Three curved polycarbonate bands, each 119.8 degrees long, 3 mm thick, 38.5 mm high and 272 mm in inside radius, run round a robot's base. Each needs a part inside its lower edge that ties it to the chassis and carries its sensors. From the base's axis and the band's middle, the chassis offers M4 threads at a radius of 252 mm, 10 and 50 degrees to each side, under a flat ring level with the band's lower edge. Five sensors, at 0, 20 and 40 degrees to each side, have feet 4 mm thick that reach from a radius of 243 mm to the band; each is held at 249 mm by a tapping screw 2.9 x 9.5. Somebody may push the band with 88 N. Screws go in from above. 900 a year.

The sensor screws set the thickness: 9.5 mm less a 4 mm foot leaves 5.5, so a 6 mm plate holds the whole thread without the tip coming through. ABS takes tapping screws and glue, and a flat arc is quickly routed from sheet. A laser would melt the edges, and ABS gives off hydrogen cyanide under it. No tool is needed, and all three bands use the same piece.

The outer radius is 271.9 mm, which leaves a 0.1 mm glue line to the band. That bonded edge is about 550 mm long and 6 high, so 88 N load it with 0.03 MPa if they press level with it. At the band's top edge they have a lever of 35.5 mm to the middle of the glue, and prise at it with 3.1 N m. Some 70 mm of the edge bear that, with a section modulus of 70 x 6² / 6 = 420 mm³, so the glue sees about 7 MPa, and about twice that near a band's end. That takes a structural two-part acrylic for ABS and polycarbonate, and leaves little in hand at the ends: a glued band must first stand 88 N there, at its top edge. The inner radius of 242 supports the sensor feet over their full depth. The arc is 116 degrees, 2 short of the sector at each end, so neighbouring pieces can't touch before the bands do.

Four holes of 4.5 mm take the M4 screws, and five pilots of 2.3 mm the sensors.

The part in CadQuery (millimetres):

```python
"""Band rib. z = 0 is the floor, 103 below the band's lower edge; the band's middle lies toward -y."""

import math
import cadquery as cq

WALL = 3  # of the band
BOND = 0.1  # glue line
BASE_R = 275
BAND_Z = 103
BAND_COUNT = 3
SONAR_COUNT = 9
RIB_T, RIB_R, RIB_END, RIB_SCREW_R, RIB_SCREW_ANGLE = 6, 242, 2, 252, 10  # the rib's screws stand 10 degrees each side of every 60
FOOT_SCREW_R = 249
FOOT_PILOT = 2.3
FLOOR_SENSOR_ANGLE = 20
CLEAR = {3: 3.4, 4: 4.5, 5: 5.5, 6: 6.6, 8: 9}


def sin(degrees):
    return math.sin(math.radians(degrees))


def cos(degrees):
    return math.cos(math.radians(degrees))


RIB_ANGLES = [a + s * RIB_SCREW_ANGLE for a in range(-180, 180, 60) for s in (-1, 1)]
BAND_INSIDE = BASE_R - WALL - BOND
FOOT_ANGLES = [-360 / SONAR_COUNT, -FLOOR_SENSOR_ANGLE, 0, FLOOR_SENSOR_ANGLE, 360 / SONAR_COUNT]


def bearing_from_front(radius, angle):
    return radius * sin(angle), -radius * cos(angle)


outer = BAND_INSIDE
arc = 360 / BAND_COUNT
end = arc / 2 - RIB_END

screws = [bearing_from_front(RIB_SCREW_R, a) for a in RIB_ANGLES if abs(a) < arc / 2]
pilots = [bearing_from_front(FOOT_SCREW_R, a) for a in FOOT_ANGLES]

result = (
    cq.Workplane("XY", origin=(0, 0, BAND_Z))
    .moveTo(*bearing_from_front(outer, -end))
    .threePointArc(bearing_from_front(outer, 0), bearing_from_front(outer, end))
    .lineTo(*bearing_from_front(RIB_R, end))
    .threePointArc(bearing_from_front(RIB_R, 0), bearing_from_front(RIB_R, -end))
    .close()
    .pushPoints(screws)
    .circle(CLEAR[4] / 2)
    .pushPoints(pilots)
    .circle(FOOT_PILOT / 2)
    .extrude(RIB_T)
)
```
